A bench-top machine has a square base framed in 20 mm slotted profile, and three of its sides need a cover that keeps hands off the mains wiring inside. Measure from the bench and from the middle of the side. The frame is 451.2 mm wide and its top is at 122 mm. The floor plate's underside is at 4 mm, and its edge stands 0.3 mm inside the frame's face. The slots take sprung M3 nuts anywhere along their length: one runs level at 112 mm, and one upright at 215.6 mm to each side. The cover carries no load beyond a push by hand, and comes off for service. It is used indoors; 15 are needed a year.

The cover is a flat sheet, so I laser-cut it from 3 mm white acrylic. It needs no tool, no paint and no earth connection of its own.

It is 441.2 mm wide and runs from 2 to 117 mm above the bench. That hides the floor plate's edge and leaves a 5 mm strip of frame showing at the top and both ends. Neighbouring covers therefore never meet at a corner, and small errors in the frame do not show as an uneven joint.

Four 3.4 mm holes take the M3 screws. Two are on the level slot, 130 mm from the middle, and two on the uprights at 30 mm height, so the sheet is held near top and bottom. The nuts slide, so only the distance across each slot must be right. Each hole's centre is 5 mm from the edge, which leaves 3.3 mm of acrylic. The corners have a 1 mm radius.

CAD program (FreeCAD, mm):

```python
"""Side panel, drawn lying flat: x from the middle of the side, y up from the bench, z out from the frame's face."""

import FreeCAD as App
import Part
from FreeCAD import Vector

CLEAR = {3: 3.4, 4: 4.5, 5: 5.5, 6: 6.6}


def grid(xs, ys):
    return [(x, y) for y in ys for x in xs]


BASE, BASE_HEIGHT, PANEL, TOP_PANEL = 457.2, 127, 3, 5
RAIL = 20
FRAME_TOP = BASE_HEIGHT - TOP_PANEL
FRAME = BASE / 2 - PANEL
RAIL_AT = FRAME - RAIL / 2
RAIL_HEIGHT = FRAME_TOP - RAIL / 2
REVEAL = 5
PANEL_HALF = FRAME - REVEAL
PANEL_FOOT = 2
RAIL_SCREWS, POST_SCREWS = grid((-130, 130), (RAIL_HEIGHT,)), grid((-RAIL_AT, RAIL_AT), (30,))


def make_side_panel():
    panel = Part.makeBox(2 * PANEL_HALF, FRAME_TOP - REVEAL - PANEL_FOOT, PANEL, Vector(-PANEL_HALF, PANEL_FOOT, 0))
    corners = [e for e in panel.Edges if e.BoundBox.ZLength > PANEL / 2]
    panel = panel.makeFillet(1, corners)
    holes = [Part.makeCylinder(CLEAR[3] / 2, PANEL + 2, Vector(x, y, -1)) for x, y in RAIL_SCREWS + POST_SCREWS]
    return panel.cut(holes)


result = make_side_panel()
Part.show(result)
```
